- Turns a robot's head 65 degrees each way, and stops it mechanically just beyond.
- Datum: the neck's axis, with z = 0 at the belt's lower edge.
- Belt: T5, 10 mm wide, from a 16-tooth pulley that has a flange below the belt only. The ratio must be 3:1.
- Spindle: 24.8 mm across, its lower end at z = −11, with M4 threads facing front and rear at z = −6.
- A fixed plate lies above, its underside at z = 21. Two 4 mm pins reach 6 mm down from it, at radius 30, 82 degrees either side of the front.
- Torque: 1.7 N m rated, 5 N m peak, also against the pins.
- Damp air, no grease. One a year.

A bought pulley would still need a new bore, a hub and a stop lug. For a single piece, sintered PA12 gives all of them at once without a tool.

Three times 16 makes 48 teeth. The belt runs on a 12 mm toothed width under a single flange; the small pulley's flange guards the other edge. The 38 mm hub reaches down round the spindle, with a 25 mm bore that slips on. Two radial M4 screws drive it, their heads seated in shallow counterbores.

The lug stands at the front at radius 30, 10 mm wide, and overlaps the pins by 4 mm. Half the lug plus half a pin takes 13.5 degrees, so contact comes at 68.5 degrees, safely past 65. At 5 N m the pin pushes with 171 N, 29.2 mm from the axis and about 4.5 mm above the lug's root. That bends it to under 6 MPa, which nylon bears well.

The model, in CadQuery:

```python
"""Neck pulley. Here z = 0 is the lower face of its toothed rim, 1 below the belt's lower edge, and the front is -y. Its flange is above the belt, the small pulley's below. The lug on top meets a pin just beyond each end of the pan."""

import math
import cadquery as cq

CLEAR = {3: 3.4, 4: 4.5, 5: 5.5, 6: 6.6, 8: 9, 10: 11}  # clearance holes by thread
TOP_PLATE_Z = 1226
SPINDLE_D = 25
SPINDLE_Z0 = 1194
SPINDLE_END_D = 24.8
BELT_PITCH = 5
BELT_W = 10
BELT_Z = 1205
NECK_TEETH = 48
STOP_R = 30
PULLEY_SCREW_Z = 1199


def tip_radius(teeth):
    return teeth * BELT_PITCH / math.tau - 0.42


def toothed(teeth, height):
    """A T5 pulley's toothed rim."""
    r = tip_radius(teeth)
    gap = (
        cq.Workplane("XY")
        .polyline([(-1.3, -0.9), (0.5, -1.7), (0.5, 1.7), (-1.3, 0.9)])
        .close()
        .extrude(height)
        .val()
    )
    gaps = cq.Workplane("XY").polarArray(r, 0, 360, teeth).eachpoint(lambda loc: gap.moved(loc))
    return cq.Workplane("XY").circle(r).extrude(height).cut(gaps)


top, hub = BELT_W + 2, SPINDLE_Z0 - BELT_Z
screw_z = PULLEY_SCREW_Z - BELT_Z + 1

flange = cq.Workplane("XY", origin=(0, 0, top)).circle(tip_radius(NECK_TEETH) + 2.5).extrude(1.5)
boss = cq.Workplane("XY", origin=(0, 0, hub + 1)).circle((SPINDLE_D + 13) / 2).extrude(-hub - 1)
lug = cq.Workplane("XY", origin=(0, -STOP_R, top)).rect(10, 8).extrude(TOP_PLATE_Z - BELT_Z - 1 - top)
spindle = cq.Workplane("XY", origin=(0, 0, hub)).circle((SPINDLE_END_D + 0.2) / 2).extrude(top + 1.5 - hub)
screws = cq.Workplane("XZ", origin=(0, 0, screw_z)).circle(CLEAR[4] / 2).extrude(SPINDLE_D, both=True)

part = toothed(NECK_TEETH, top).union(flange).union(boss).union(lug).cut(spindle).cut(screws)
for way in (1, -1):
    head = (
        cq.Workplane("XZ", origin=(0, way * (SPINDLE_D / 2 + 5), screw_z))
        .circle(8.5 / 2)
        .extrude(-way * (SPINDLE_D / 2 - 5))
    )
    part = part.cut(head)

result = part
```
